Where two steel ledges meet on a pool's rim, their cut ends must be covered from above. Datum: z = 0 on the top plate, y = 0 at the wall's inner face, outward negative, x along the wall.

The ledges leave the joint at 12.86° to x, one each way. Measured square to each ledge from the datum point, its section runs from +22.4 mm (water side, lip down to z = −26) to −148.4 mm (rounded nose, radius 29, down to z = −40); its top is at z = +4.8.

The plate has a 6 mm hole at (0, −34) for locating. A second cover closes the joint from below at z = −60. It is drawn up by a 4.8 mm tapping screw at (0, −135), which enters at z = −2 and goes in 16.5 mm.

Stay below z = 40 and within 200 mm outward. A hand may press with 300 N. Full sun, chlorinated splashes; 112,000 a year.

The cover is a hollow dome, injection moulded in UV-stabilised PP with 2.5 mm walls and 2° of draft. It is 206 mm wide, so the ledges' ends lie well inside it, and its front wraps round the noses down to z = −60.

One screw can hold it because the other end hooks on. In each side wall a hook reaches 7.4 mm under the ledge's inner lip, with 0.5 mm of play. When the screw pulls the front down, the hooks keep the back from rising. They are undercuts, so the tool has a slide at each side.

Inside, a 9.6 mm boss takes the screw at (0, −135), and a pin with a 3.6 mm tip passes into the plate's hole, down to z = −4. Two 1.2 mm ribs end 2 mm above the ledges. Under a heavy hand the dome settles on them instead of bending further. The highest point is z = 26.

The model, in CadQuery:

```python
"""Upper cap."""

from math import cos, radians, sin, tan
import cadquery as cq

BAYS = 14
BAY = 360 / BAYS
PILOT = 3.8
PIN_Y = -34
LEDGE_IN = 22
LEDGE_OUT = -148
NOSE_R = 28
BACK_DROP = 26
LEDGE_T = 0.8
RIB = 4
SHELL = 2.5
DRAFT = 2
CAP_HALF, CAP_R, CAP_Y, CAP_BACK = 103, 150, -28, 30  # in plan: half width, front arc and its centre, back edge
CAP_TOP, CAP_LOW, CAP_BACK_LOW = 26, -60, -BACK_DROP - 10
CAP_CROWN_R, CAP_FALL, CAP_NOSE, CAP_EDGE, CAP_CORNER = 85, 11, 34, 8, 15
DISH_R, DISH = 47, 2
CAP_HOOK, HOOK_PLAY, CAP_RIB_X, PIN_TIP = 8, 0.5, 55, -4
BOSS_Y = -135
BOSS_Z = -2
BOSS_D = 9.6


def rounded(plane, corners):
    """A closed outline through corners (x, y, radius); the first corner stays sharp."""
    points = [cq.Vector(x, y) for x, y, _ in corners]
    outline = plane.moveTo(points[0].x, points[0].y)
    for i in range(1, len(corners)):
        p, radius = points[i], corners[i][2]
        if radius == 0:
            outline = outline.lineTo(p.x, p.y)
            continue
        a = (points[i - 1] - p).normalized()
        b = (points[(i + 1) % len(points)] - p).normalized()
        angle = a.getAngle(b) / 2
        start, end = p + a * (radius / tan(angle)), p + b * (radius / tan(angle))
        mid = p + (a + b).normalized() * (radius / sin(angle) - radius)
        outline = outline.lineTo(start.x, start.y).threePointArc((mid.x, mid.y), (end.x, end.y))
    return outline.close()


def cap_body(inset):
    """The cap as a solid, inset from its outside: a dished dome with a round nose, cut to width and to the ledges' backs."""
    top, r, half = CAP_TOP - inset, CAP_R - inset, CAP_HALF - inset
    back, lean = (CAP_BACK - inset) / cos(radians(BAY / 2)), (CAP_TOP - CAP_FALL - CAP_LOW) * tan(radians(DRAFT))
    corner = back + half * tan(radians(BAY / 2))
    dome = rounded(
        cq.Workplane(cq.Plane(origin=(0, CAP_Y, 0), xDir=(0, -1, 0), normal=(-1, 0, 0))),
        [
            (0, top - DISH, 0),
            (DISH_R - 5, top - DISH, 30 + inset),
            (DISH_R + 5, top, 30 - inset),
            (CAP_CROWN_R, top, 200 - inset),
            (r - lean, top - CAP_FALL, CAP_NOSE - inset),
            (r, CAP_LOW, 0),
            (0, CAP_LOW, 0),
        ],
    ).revolve(360, (0, 0, 0), (0, 1, 0))
    plan = rounded(
        cq.Workplane("XY", origin=(0, 0, CAP_LOW)),
        [
            (-half, -2 * CAP_R, 0),
            (half, -2 * CAP_R, 0),
            (half, corner, CAP_CORNER - inset),
            (0, back, 4 * CAP_CORNER + inset),
            (-half, corner, CAP_CORNER - inset),
        ],
    ).extrude(100, taper=DRAFT)
    body = dome.intersect(plan)
    walls = [
        f for f in body.faces().vals()
        if abs(f.normalAt().z - sin(radians(DRAFT))) < 1e-3 and f.Center().y > CAP_Y - CAP_R / 2
    ]
    edges = [e for f in walls for e in f.Edges()]
    rim = [e for e in edges if sum(e.isSame(other) for other in edges) == 1 and e.Center().z > CAP_LOW + 1]
    return body.newObject(rim).fillet(CAP_EDGE - inset)


def ledge_rooms():
    """What the cap's sides leave free for the two ledges; a hook stays under the inner edge of each."""
    top, under, inner, outer = RIB + LEDGE_T, -BACK_DROP - HOOK_PLAY, LEDGE_IN + 1, LEDGE_OUT - 1
    right = rounded(
        cq.Workplane("YZ", origin=(CAP_HALF, 0, 0)),
        [
            (outer - 2, CAP_LOW - 1, 0),
            (CAP_R, CAP_LOW - 1, 0),
            (CAP_R, CAP_BACK_LOW, 0),
            (inner - CAP_HOOK - 0.3, CAP_BACK_LOW, 0),
            (inner - CAP_HOOK, under, 0),
            (inner, under, 0),
            (inner, top, 0),
            (outer, top, NOSE_R),
        ],
    ).extrude(38, both=True)
    right = right.rotate((0, 0, 0), (0, 0, 1), BAY / 2)
    return [right, right.mirror("YZ")]


def cone(r1, r2, y, z):
    """An upright cone, 30 high, on the cap's middle line."""
    return cq.Workplane(obj=cq.Solid.makeCone(r1, r2, 30, cq.Vector(0, y, z), cq.Vector(0, 0, 1)))


# two ribs, the screw's boss, and the pin that finds the top plate
ribs = (
    cq.Workplane("XY", origin=(0, 0, RIB + LEDGE_T + 2))
    .pushPoints([(-CAP_RIB_X, 0), (CAP_RIB_X, 0)])
    .rect(1.2, 3 * CAP_R)
    .extrude(CAP_TOP, taper=-0.5)
)
boss = cone(BOSS_D / 2, BOSS_D / 2 + 0.3, BOSS_Y, BOSS_Z).cut(
    cone(PILOT / 2 + 0.1, PILOT / 2 - 0.2, BOSS_Y, BOSS_Z)
)
pin = cone(1.8, 2.1, PIN_Y, PIN_TIP)
inside = ribs.union(boss).union(pin).intersect(cap_body(SHELL / 2))

part = cap_body(0).cut(cap_body(SHELL))
for room in ledge_rooms():
    part = part.cut(room)

# the skirt is short on the water side
skirt = cq.Workplane("XY", origin=(0, CAP_R / 2, CAP_BACK_LOW)).rect(2 * CAP_R, CAP_R).extrude(CAP_LOW)
part = part.cut(skirt).union(inside)

result = part
```
